A closed 800 W router spindle needs a part that holds its front bearings and closes the motor at the nose. Stations are in mm, rearward from the front end of the outer sleeve.
- Bearings: two, 32 outside, from -3 to 15. A cover, M38 x 1 and 4.5 long from -10, clamps their outer rings (28 inside at the end faces).
- Motor core: front face at 4, bore 51, four M3 threads on a 57 circle. The stator sits in it, 0.25 clear of the rotor.
- Sleeve: bore 62. Cooling air leaves forward between it and this part, through at least 335 mm².
- A disc spins ahead, its rear face at -10.5. The winding starts at 19.5; stay 2 clear of it.
- Bearing loads: 130 N sideways, 190 N rearward, 70 N forward.
- Wood dust, no coolant. 3,000 a year.

The rotor has only 0.25 mm of air round it, so the bearings must sit on the core's axis. The part is turned from 303 bar, and the Ø32 seat, its shoulder and the Ø50.98 spigot are then ground in one holding. The spigot has 0.02 mm of play in the core. A relief 0.2 mm deep lets the wheel finish the seat up to the shoulder. Stainless needs no coating, which would alter the ground seat.

The shoulder is 2 mm thick and open to Ø26, so it touches only the outer ring. Under 190 N its shear is 190 / (π x 32 x 2) = 0.9 MPa.

The flange is Ø57. Four lugs, 8 mm wide, reach out to Ø61.9 for the screws, and the air leaves between them through about 380 mm². Round notches of Ø6 let the screw heads seat on the lugs.

The front face stops 0.5 mm short of the spinning disc, the rear end 2.5 mm short of the winding.

The part in CadQuery (millimetres):

```python
"""Front housing."""

import math

import cadquery as cq

SLIP_FIT = 0.02
EDGE = 0.3  # broken edges
LEAD_IN = 0.5
RELIEF_W, RELIEF_DEEP = 1.5, 0.2  # at thread ends and ground shoulders
SCREW_HOLE = 3.4
HEAD_ROOM = 6
SCREW_N, SCREW_R = 4, 28.5
FRONT_OD, FRONT_W = 32, 9
FRONT_BEARING_AT = -3
FRONT_SHOULDER_AT = FRONT_BEARING_AT + 2 * FRONT_W
BOSS_D, BOSS_L = 49, 10
FLANGE_D, FLANGE_PROUD = 57, 2
LUG_D, LUG_W, LUG_T = 61.9, 8, 4
LUG_FILLET = 1.6
SPIGOT_D, SPIGOT_END = 51, 12
TAIL_D, TAIL_END, TAIL_BORE = 40, 17, 26
COVER_THREAD = 38
COVER_THREAD_L = 4.5


def barrel(d, start, end):
    """A cylinder on the axis."""
    return cq.Workplane("XY", origin=(0, 0, start)).circle(d / 2).extrude(end - start)


def lug_flange(d):
    """The flange: the cooling air passes between its lugs."""
    lugs = (
        cq.Workplane("XY")
        .polarArray(SCREW_R, 0, 360, SCREW_N)
        .rect(LUG_W, LUG_W)
        .extrude(LUG_T)
    )
    holes = (
        cq.Workplane("XY")
        .polarArray(SCREW_R, 0, 360, SCREW_N)
        .circle(SCREW_HOLE / 2)
        .extrude(LUG_T)
    )
    return (
        barrel(d, 0, LUG_T)
        .union(lugs)
        .edges("|Z")
        .filter(lambda e: abs(math.hypot(e.Center().x, e.Center().y) - d / 2) < 1e-3)
        .fillet(LUG_FILLET)
        .intersect(barrel(LUG_D, 0, LUG_T))
        .cut(holes)
    )


head_room = (
    cq.Workplane("XY", origin=(0, 0, -FLANGE_PROUD))
    .polarArray(SCREW_R, 0, 360, SCREW_N)
    .circle(HEAD_ROOM / 2)
    .extrude(FLANGE_PROUD)
)

housing = (
    lug_flange(FLANGE_D)
    .union(barrel(FLANGE_D, -FLANGE_PROUD, 0).faces("<Z").edges().chamfer(EDGE))
    .union(barrel(BOSS_D, -BOSS_L, 0).faces("<Z").edges().chamfer(EDGE))
    .union(barrel(SPIGOT_D - SLIP_FIT, LUG_T, SPIGOT_END).faces(">Z").edges().chamfer(LEAD_IN))
    .union(barrel(TAIL_D, SPIGOT_END, TAIL_END).faces(">Z").edges().chamfer(LEAD_IN))
    .cut(barrel(TAIL_BORE, -BOSS_L, TAIL_END))
    .cut(barrel(FRONT_OD, -BOSS_L, FRONT_SHOULDER_AT))  # 7002 seat
    .cut(barrel(FRONT_OD + 2 * RELIEF_DEEP, FRONT_SHOULDER_AT - RELIEF_W, FRONT_SHOULDER_AT))
    .cut(barrel(COVER_THREAD, -BOSS_L, COVER_THREAD_L - BOSS_L))
    .cut(barrel(COVER_THREAD + 2 * RELIEF_DEEP, COVER_THREAD_L - BOSS_L, COVER_THREAD_L - BOSS_L + RELIEF_W))
    .cut(head_room)
)

result = housing
```
